This watertight tub hangs in a rescue buoy's hull and holds battery and electronics. Datum: hull seat, w = 0, up; x from centre, v aft.

- Hull opening: 1 mm outside outline (±61, 22), (±80.5, 164), (±18, 205), radius 10.
- M4 nuts, heads 1 high: tub (±76.5, 52), (±87.5, 130); hatch (0, 11), (±66, 14), (±82, 91), (±91, 167), (±39, 211).
- Hatch: outline (±79, 1), (±103.5, 180), (±92, 182), arc to (0, 228); wall 2.5; sealing rib ends at w = 9.3.
- Sponge rings below and above, 5 thick, squeezed to 3.4.
- Battery: 2.3 kg, base 105.6 x 125.6 at v = 105, w = -132.5, widening 1° a side. M4 lugs at w = -51.5: (0, 32.5), (0, 177.5), (±62.5, 127).
- Tray, M4, w = -38: (±44, 32.5), (±67, 148).
- Grommet holes: front Ø8 at x = -38, 12, 38 and Ø16 at -16, w = -20; rear Ø16 at x = 0, w = -30; slanted rear walls Ø25 at x = ±48, w = -26. Vent: front Ø4, x = 12, w = -46.
- Landing: 110 N from battery.

1,500 yearly.

A deep box with many posts suits injection moulding. I use ABS with a 2.5 mm wall and 1° of draft, all released in one direction.

- The flange lies from w = 3.4 to 5.9, which gives both sponge rings their 3.4 mm gap. Pads of 8 mm under it reach down to w = 1 and stand on the nuts' heads, so the screws can't crush the lower ring.
- A 3 mm lip above the flange holds the upper ring.
- The upper part ends in a ledge at w = -63. Below it, a well of 107.2 x 127.2 mm leaves the battery 0.8 mm a side.
- Posts of 8.4 mm rise from the ledge to the lugs and the tray. They take M4 inserts.
- The lead holes face sideways, so they are drilled after moulding; this saves slides.

ABS may creep under the screws, so their tightness needs checking at service.

The part in CadQuery (millimetres):

```python
"""Tub. The origin lies on the hull's seat; z is w, and y points forward, so y = -v."""

import math
import cadquery as cq

DRAFT = 1
HATCH_FRONT, HATCH_EAR, HATCH_NECK, HATCH_END = (79, 1), (103.5, 180), (92, 182), 228
HATCH_WALL = 2.5
HATCH_SCREWS = [(0, 11), *((side * x, v) for x, v in ((66, 14), (82, 91), (91, 167), (39, 211)) for side in (-1, 1))]
TUB = [(61, 22), (80.5, 164), (18, 205)]
TUB_CORNER_R = 10
TUB_WALL, TUB_LEDGE, TUB_DEPTH, TUB_LIP = 2.5, -63, -135, 3
TUB_SCREWS = [(side * x, v) for x, v in ((76.5, 52), (87.5, 130)) for side in (-1, 1)]
BREATHER_D = 4
LAMP_INLET_D, LEAD_INLET_D, POD_INLET_D = 8, 16, 25
GASKET_GAP = 3.4
FLANGE_W = GASKET_GAP + TUB_WALL
TRAY_POSTS = [(side * x, v) for x, v in ((44, 32.5), (67, 148)) for side in (-1, 1)]
TRAY_W = -38
PACK_V = 105
PACK_W = 100
PACK_L = 120
CASE_WALL = 2.5
CASE_H = 87
CASE_EAR_T = 6
CASE_EARS = [(0, -72.5), (0, 72.5), (-62.5, -22), (62.5, -22)]
CASE_W = TUB_DEPTH + TUB_WALL


def tan(angle):
    return math.tan(math.radians(angle))


SEAT_SCREWS = [(x, -v) for x, v in HATCH_SCREWS + TUB_SCREWS]


def tub_plan(w, grow=0):
    """The tub's outline at height w, made larger all round by grow."""
    corners = [(x, -v) for x, v in TUB] + [(-x, -v) for x, v in TUB[::-1]]
    return (
        cq.Workplane(origin=(0, 0, w))
        .polyline(corners).close()
        .offset2D(-TUB_CORNER_R, "intersection")
        .offset2D(TUB_CORNER_R + grow)
    )


def hatch_plan(w, inset):
    (fx, fv), (ex, ev), (nx, nv) = HATCH_FRONT, HATCH_EAR, HATCH_NECK
    return (
        cq.Workplane(origin=(0, 0, w))
        .moveTo(-nx, -nv)
        .threePointArc((0, -HATCH_END), (nx, -nv))
        .lineTo(ex, -ev)
        .lineTo(fx, -fv)
        .lineTo(-fx, -fv)
        .lineTo(-ex, -ev)
        .close()
        .offset2D(-inset, "intersection")
    )


WELL = (PACK_W + 2 * CASE_WALL + 2.2, PACK_L + 2 * CASE_WALL + 2.2)
EAR_W = CASE_W + CASE_H - CASE_EAR_T


def in_wall(a, b, share, w):
    """On the inside of the tub's wall from corner a to corner b, facing inward."""
    a, b = cq.Vector(a[0], -a[1], 0), cq.Vector(b[0], -b[1], 0)
    inward = (b - a).normalized().cross(cq.Vector(0, 0, 1))
    point = a + (b - a) * share + inward * (TUB_WALL + (GASKET_GAP - w) * tan(DRAFT)) + cq.Vector(0, 0, w)
    return cq.Plane(origin=point, xDir=b - a, normal=inward + cq.Vector(0, 0, tan(DRAFT)))


def to_port(corner):
    return -corner[0], corner[1]


FRONT_INLETS = [in_wall(to_port(TUB[0]), TUB[0], share, -20) for share in (0.19, 0.37, 0.6, 0.81)]
CHARGE_INLET, TUB_BREATHER = in_wall(TUB[2], to_port(TUB[2]), 0.5, -30), in_wall(to_port(TUB[0]), TUB[0], 0.6, -46)
POD_INLETS = [in_wall(to_port(TUB[2]), to_port(TUB[1]), 0.48, -26), in_wall(TUB[1], TUB[2], 0.52, -26)]
LAMP_INLETS, LEAD_INLETS = [FRONT_INLETS[k] for k in (0, 3, 2)], [FRONT_INLETS[1], CHARGE_INLET]
TUB_HOLES = [(at, d) for places, d in (
    (LAMP_INLETS, LAMP_INLET_D), (LEAD_INLETS, LEAD_INLET_D), (POD_INLETS, POD_INLET_D), ([TUB_BREATHER], BREATHER_D)) for at in places]
TUB_POSTS = [(x, y - PACK_V, EAR_W) for x, y in CASE_EARS] + [(x, -v, TRAY_W) for x, v in TRAY_POSTS]


def tub_form(top, wall=0):
    """The tub's outside up to height top, or its inside when given the wall."""
    upper = (
        tub_plan(top, (top - GASKET_GAP) * tan(DRAFT) - wall)
        .extrude(TUB_LEDGE + wall - top, taper=DRAFT)
        .faces("<Z").edges().fillet(TUB_WALL + 1 - wall)
    )
    radius = 7 - wall
    width, length = (size + 2 * (TUB_WALL - wall) for size in WELL)
    well = (
        cq.Workplane(origin=(0, -PACK_V, TUB_DEPTH + wall))
        .rect(width - 2 * radius, length - 2 * radius)
        .offset2D(radius)
        .extrude(TUB_LEDGE + TUB_WALL + 1 - TUB_DEPTH - wall, taper=-DRAFT)
        .faces("<Z").edges().fillet(TUB_WALL + 0.8 - wall)
    )
    return upper.union(well)


def tub_blank():
    inset = HATCH_WALL + 1.6
    flange = (
        hatch_plan(GASKET_GAP, inset)
        .extrude(FLANGE_W - GASKET_GAP)
        .edges("|Z").edges(">Y").fillet(10 - inset)
    )
    lip = tub_plan(FLANGE_W).extrude(TUB_LIP, taper=DRAFT)
    tub = tub_form(FLANGE_W - 1).union(flange).union(lip).cut(tub_form(GASKET_GAP + 8, TUB_WALL))

    for at in TUB_POSTS:
        post = cq.Workplane(origin=at).circle(8.4 / 2).extrude(TUB_LEDGE + 1 - at[2], taper=-0.6)
        end = TUB_LEDGE + 1.4 - at[2]
        bore = (
            cq.Workplane("XZ", origin=at)
            .polyline([(0, 1), (2.5, 1), (2.5, -8), (2.3, -8), (2.2, end), (0, end)])
            .close()
            .revolve(360, (0, 0, 0), (0, 1, 0))
        )
        tub = tub.union(post).cut(bore)

    seats = cq.Workplane(origin=(0, 0, 1)).pushPoints(SEAT_SCREWS).circle(8 / 2).extrude(GASKET_GAP)
    screws = cq.Workplane().pushPoints(SEAT_SCREWS).circle(4.5 / 2).extrude(FLANGE_W + 1)
    return tub.union(seats).cut(screws)


piece = tub_blank()
for at, d in TUB_HOLES:
    piece = piece.cut(cq.Workplane(at).workplane(offset=-TUB_WALL - 1).circle(d / 2).extrude(TUB_WALL + 2))

result = piece
```
